Design the hook that carries the carcass under a 600 kg hanging scale. The butcher pushes its point through the meat, which can be 170 mm thick.

Measured from the axis of its pivot pin:

- the pin is 9.97 mm in diameter, in a fork slot 17 mm wide;
- a screw head ends 12 mm above the axis, inside the fork;
- the fork ends 9 mm below the axis;
- the underside of the scale's case, 190 mm wide, lies 42 mm above;
- the hook may reach 280 mm below.

It must swing 15 degrees either way without touching the case. The load is 5,886 N. It may not bend for good at 7,360 N or break at 19,620 N. It is washed daily and touches food. Yearly need: 1,500. Forging is not open to us.

The hook is cut from 16 mm stainless 420 plate, hardened and tempered to about 40 HRC, then polished. The eye is 22 mm across with a 10.3 mm hole, so it clears the screw head by 1 mm.

The bowl is 195 mm wide inside. The neck cranks to one side, which brings the bowl under the pin; the load settles 229 mm from it with the hook leaning 12 degrees. The back then stands 121 mm off the load line and is the weakest section, at 27.5 mm deep. Its curve, 75 mm in radius inside, raises the bending stress at the inner edge by 11%: 1.11 × 5,886 × 121 / 2,017 + 13 = 405 MPa. Soft 304, at about 210 MPa, would open under the rated load.

The bar tapers towards a tall point, which keeps meat from slipping off. Both faces are ground at 5 degrees over the last 80 mm, down to a 2 mm land that pierces. The lowest edge is 254 mm below the pin. At 19,620 N the same sum gives the inner edge of the back 405 × 19,620 / 5,886 = 1,350 MPa, above the steel's strength of about 1,250 MPa. The edge must yield there without cracking; toughness at 19,620 N needs a pull test.

CAD program (CadQuery, mm):

```python
"""Meat hook."""

import math
import cadquery as cq

EYE_R, EYE_HOLE = 11, 10.3
MEAT_T = 16
MEAT_EYE = (175, -40)  # angles at which back and belly leave the eye
MEAT_BACK = [(-26, -45), (-39, -55), (-107, -137), (-49, -238), (45, -252), (133, -142), (133, -90), (155, -32)]
MEAT_BELLY = [(4, -18), (-1, -55), (-26, -81), (-41, -85), (-72, -111), (-39, -211), (43, -225), (98, -187), (125, -93), (152, -30)]
POINT_T, POINT_ANGLE, POINT_LEAN = 2, 5, 20  # ground point: land, slope of each face, lean from upright
POINT_W, POINT_PAST = 60, 5  # width of the ground pass, and its start beyond the tip
POINT_WAY = cq.Vector(math.sin(math.radians(POINT_LEAN)), math.cos(math.radians(POINT_LEAN)), 0)


def hook_outline(eye, left, right):
    """The eye, two edges that leave it on tangents, and a round tip."""
    head = cq.Edge.makeCircle(EYE_R, angle1=eye[1], angle2=eye[0])
    edges = [head]
    ends = []
    for at, way, points in (
        (head.endPoint(), head.tangentAt(1), left),
        (head.startPoint(), -head.tangentAt(0), right),
    ):
        for point in points:
            arc = cq.Edge.makeTangentArc(at, way, cq.Vector(*point, 0))
            edges.append(arc)
            at, way = arc.endPoint(), arc.tangentAt(1)
        ends.append((at, way))
    edges.append(cq.Edge.makeTangentArc(ends[0][0], ends[0][1], ends[1][0]))
    return cq.Wire.assembleEdges(edges)


rise = math.tan(math.radians(POINT_ANGLE))
run = (MEAT_T - POINT_T) / 2 / rise

hook = (
    cq.Workplane("XY")
    .newObject([hook_outline(MEAT_EYE, MEAT_BACK, MEAT_BELLY)])
    .toPending()
    .moveTo(0, 0)
    .circle(EYE_HOLE / 2)
    .extrude(MEAT_T / 2, both=True)
)

# both faces fall to the point
point_plane = cq.Plane(
    origin=(*MEAT_BACK[-1], 0),
    xDir=-POINT_WAY,
    normal=cq.Vector(0, 0, 1).cross(POINT_WAY),
)
ground = (
    cq.Workplane(point_plane)
    .polyline([(-POINT_PAST, POINT_T / 2 - POINT_PAST * rise), (run, MEAT_T / 2), (-POINT_PAST, MEAT_T)])
    .close()
    .extrude(POINT_W / 2, both=True)
)

result = hook.cut(ground).cut(ground.mirror("XY"))
```
